The hub carries one driven wheel of a rover and takes its motor's torque. Datum: outer face of the bearing pair, outboard positive.

- Two bearings, 12 x 28 x 8, from -16 to 0. The hub must not slide out of them.
- Motor shaft: 8 mm with a flat, 7 mm across. The flat runs from -17 to the tip at -2; the motor's boss ends at -19.5. No play is allowed when the wheel reverses.
- A fixed ring of 19 mm bore lies from 0 to 3. Its felt, 15 mm in bore, rubs on a face at 3.5.
- The wheel sits on a face at 9.5, is centred by a 38.3 mm recess 2.5 mm deep, and is held by four M4 screws on 30 mm, at 45°.
- Loads: 65 N radially at 1.5; 45 N sideways at 67 mm radius; 4.8 N m of torque.
- 20 a year.

Between a 12 mm bearing and an 8 mm shaft only 2 mm of wall remains, so I use 7075. The bending at the outer bearing's centre is 65 x 5.5 + 45 x 67 = 3.4 N m, which gives 25 MPa in the hollow journal.

The journal, the 16 mm neck for the felt and the circlip groove are turned in one chucking. The neck's shoulder and the circlip trap both inner rings. A 38 mm flange, 6 mm thick, gives the felt its face at 3.5 and the wheel its seat at 9.5, with four tapped M4 holes.

The D bore is broached with 0.02 mm a side, and the shaft is bonded in, so nothing works loose on reversing. A relief at the inboard end clears the round part of the shaft. A 9 mm counterbore from outboard shortens the broach's cut, and the bore runs right through, so a punch can free the shaft.

The model, in build123d:

```python
"""Hub. The motor's shaft is bonded into the D bore, so that the flat bears over its whole width and nothing works loose when the wheel reverses.
z = 0 is the circlip's end, 18.6 inboard of the bearing pair's outer face; z points outboard."""

import math
from build123d import *

LEAD_IN, EDGE_BREAK = 0.5, 0.3
JOURNAL_GRIP = 0.006
PLATE_T, THICK_PLATE_T = 3, 5
INNER_Y = 103
GAP_Y = INNER_Y + PLATE_T
SHAFT_D = 8
SHAFT_FLAT = 7
BORE_PLAY = 0.02
RELIEF_D, RELIEF_L = 8.5, 2.2  # where a D bore clears the round part of the shaft
ARM_CASE_T = 9
RUNNING_GAP = 0.5
ARM_LID_T = 3
ARM_LID_Y = GAP_Y + ARM_CASE_T
ARM_Y = ARM_LID_Y + ARM_LID_T + RUNNING_GAP
STANDOFF_L = 40
MOTOR_FACE_Y = ARM_Y + THICK_PLATE_T + STANDOFF_L
CARRIER_L = 19
FLANGE_T = 3
HUB_BEARING = (12, 28, 8, 17.1)  # 6001
CARRIER_Y = MOTOR_FACE_Y + FLANGE_T
RETAINER_Y = CARRIER_Y + CARRIER_L
HUB_BEARING_Y = RETAINER_Y - 2 * HUB_BEARING[2]
RETAINER_FLOOR = 1
FELT_T = 3
FELT_SQUEEZE = 0.5
HUB_NECK_D, HUB_FLANGE_D, HUB_FLANGE_T, HUB_PCD = 16, 38, 6, 30
HUB_NECK_L = RETAINER_FLOOR + FELT_T - FELT_SQUEEZE
CLIP_GROOVE_D = 11.5
CLIP_GROOVE_W = 1.1
CLIP_LAND = 1.5
HUB_COUNTERBORE = (9, 8.5)  # shortens the broach's cut
HUB_END_Y = HUB_BEARING_Y - CLIP_GROOVE_W - CLIP_LAND
HUB_FACE_Y = RETAINER_Y + HUB_NECK_L + HUB_FLANGE_T


def polar(radius, angle):
    return radius * math.cos(math.radians(angle)), radius * math.sin(math.radians(angle))


def ring_of(diameter, count, start=0):
    return [polar(diameter / 2, start + 360 * k / count) for k in range(count)]


def half_section(points):
    """The face that a turned piece is revolved from; points are (radius, z)."""
    with BuildSketch(Plane.XZ) as section:
        with BuildLine():
            Polyline(points, close=True)
        make_face()
    return section.sketch


def d_bore():
    """Takes a gear motor's 8 mm D shaft; the flat lies on +x."""
    with BuildSketch() as bore:
        Circle(SHAFT_D / 2 + BORE_PLAY)
        with Locations((SHAFT_FLAT - SHAFT_D / 2 + BORE_PLAY, 0)):
            Rectangle(SHAFT_D, SHAFT_D, align=(Align.MIN, Align.CENTER), mode=Mode.SUBTRACT)
    return bore.sketch


WHEEL_SCREWS = ring_of(HUB_PCD, 4, 45)
HUB_L = HUB_FACE_Y - HUB_END_Y


def hub_profile():
    """From the circlip's end to the wheel's face, without the groove."""
    seat, neck, flange, shoulder = (HUB_BEARING[0] + JOURNAL_GRIP) / 2, HUB_NECK_D / 2, HUB_FLANGE_D / 2, RETAINER_Y - HUB_END_Y
    return [(seat - LEAD_IN, 0), (seat, LEAD_IN), (seat, shoulder), (neck - EDGE_BREAK, shoulder), (neck, shoulder + EDGE_BREAK), (neck, HUB_L - HUB_FLANGE_T),
            (flange, HUB_L - HUB_FLANGE_T), (flange, HUB_L - LEAD_IN), (flange - LEAD_IN, HUB_L)]


with BuildPart() as hub:
    revolve(half_section([(0, 0), *hub_profile(), (0, HUB_L)]), Axis.Z)
    with BuildSketch(Plane.XY.offset(CLIP_LAND)):
        Circle(HUB_NECK_D / 2)
        Circle(CLIP_GROOVE_D / 2, mode=Mode.SUBTRACT)
    extrude(amount=CLIP_GROOVE_W, mode=Mode.SUBTRACT)
    extrude(d_bore(), HUB_L, mode=Mode.SUBTRACT)
    Hole(RELIEF_D / 2, RELIEF_L)
    with Locations((0, 0, HUB_L)):
        Hole(HUB_COUNTERBORE[0] / 2, HUB_COUNTERBORE[1])
    with Locations(*WHEEL_SCREWS):
        Hole(2)

result = hub.part
```
